A robot's 4.5 kg battery lies under the floor of a low slot in its body. This lid closes the opening and keeps the battery from jumping.

Datum: the centre of the opening, at the slot's floor; x forward, y left, z up.

- Opening 144 mm along x and 304 mm along y, with a raised rim 149 × 309 mm whose top is at z 2.
- Four M4 nuts below, at x ±53, y ±172, under posts level with the rim.
- Two foam pads between lid and battery, at y ±133. A bump may push the battery up with 130 N in all.
- A laser scanner looks through the slot: keep everything below z 13.
- The slot's roof is at z 66, and the lid must come out sideways.
- Splashes from above.
- 2,000 are needed each year.

Low height matters most here, so the lid is a flat plate of 2 mm S235. It is cut by laser and powder coated, and needs no forming tool.

It measures 150 × 364 mm. Along x it just covers the 149 mm rim. Along y it runs on to the screws and 10 mm past them. Lying on the rim, it keeps splashes on the slot's floor out of the opening. Its top is at z 4, and low button-head screws stay well under the scanner's view.

The pads push up 39 mm inside the screws. At 65 N a pad, the plate sees 65 × 39 / (150 × 2² / 6) = 25 MPa, so it needs no ribs or folded edges.

The four holes are 4.5 mm for M4 screws, and the corners are rounded by 8 mm. A flat lid also slides out easily through the slot.

The part in CadQuery (millimetres):

```python
"""Battery hatch. Shuts the opening in the deck, the slot's floor, and holds the battery down by two pads.
The origin is the robot's, on the ground under the middle of its drive axle; the brief's datum lies at (-27, 0, 232)."""

import cadquery as cq

DECK_Z = 232
SHEET = 2
BATTERY_X = -27
BATTERY_SIZE = (140, 300, 46)
HATCH_Z = DECK_Z + 2
HATCH_SCREWS = tuple((BATTERY_X + dx, y) for dx in (-53, 53) for y in (-172, 172))
CLEAR = {3: 3.4, 4: 4.5, 5: 5.5, 6: 6.6, 8: 9, 10: 10.5}

x, y = BATTERY_SIZE[0] / 2 + 5, HATCH_SCREWS[-1][1] + 10
hatch = (
    cq.Workplane("XY", origin=(BATTERY_X, 0, HATCH_Z))
    .rect(2 * x, 2 * y)
    .extrude(SHEET)
    .edges("|Z")
    .fillet(8)
)
screw_holes = (
    cq.Workplane("XY", origin=(0, 0, HATCH_Z - 1))
    .pushPoints(HATCH_SCREWS)
    .circle(CLEAR[4] / 2)
    .extrude(SHEET + 2)
)

result = hatch.cut(screw_holes)
```
